Two flat links, one on each side of a bracket in a robotic thumb, swing on a common fixed pivot, and this piece is that pivot. Measured from the bracket's middle plane, its faces lie at ±5.7 mm and its bore is 2.98 mm. The mouth on one side is counterbored 3.8 mm across and 1.2 mm deep. The links are 1.21 mm thick, have 3.03 mm eyes and run from 5.8 mm outward. Beyond them, the inner walls of the thumb's moving frame stand at ±7.15 mm and must never be touched. Each link pulls with up to 450 N when the thumb is overloaded. 600 a year are wanted.

The pin must sit fast in the bracket, be a hard bearing for both links, and end inside the frame. It is 3 mm across, a press fit in the 2.98 mm bore, and 14 mm long. Its ends are then at ±7 mm, 0.15 mm clear of the frame's walls.

That gap is too small to trust to the press, so a collar stops the pin at the right depth. It is 3.5 mm across and 1.2 mm thick, and sinks into the counterbore flush with the bracket's face, where it does not push the link outward.

On the counterbored side the bore grips only up to 4.5 mm from the middle, while the link pulls at 6.4 mm. The bending stress is 450 × 1.9 / 2.65 = 323 MPa, which hardened 420 stainless carries easily. The pin is turned in one chucking, hardened to 48 HRC, then ground on both sides of the collar.

The part in FreeCAD (millimetres):

```python
"""Anchor pin. The long links' pivot: pressed into the bracket's horn up to its collar, so that both ends pass inside the thumb's frame."""

import FreeCAD as App
import Part
from FreeCAD import Vector

PIN = 3
LINK_IN = 5.8
ANCHOR_L = 14
ANCHOR_COLLAR = 3.5
ANCHOR_COLLAR_T = 1.2

pin = Part.makeCylinder(PIN / 2, ANCHOR_L, Vector(0, 0, -ANCHOR_L / 2))
pin = pin.makeChamfer(0.1, [e for e in pin.Edges if isinstance(e.Curve, Part.Circle)])
collar = Part.makeCylinder(ANCHOR_COLLAR / 2, ANCHOR_COLLAR_T, Vector(0, 0, LINK_IN - 0.1 - ANCHOR_COLLAR_T))

result = pin.fuse(collar).removeSplitter()
Part.show(result)
```
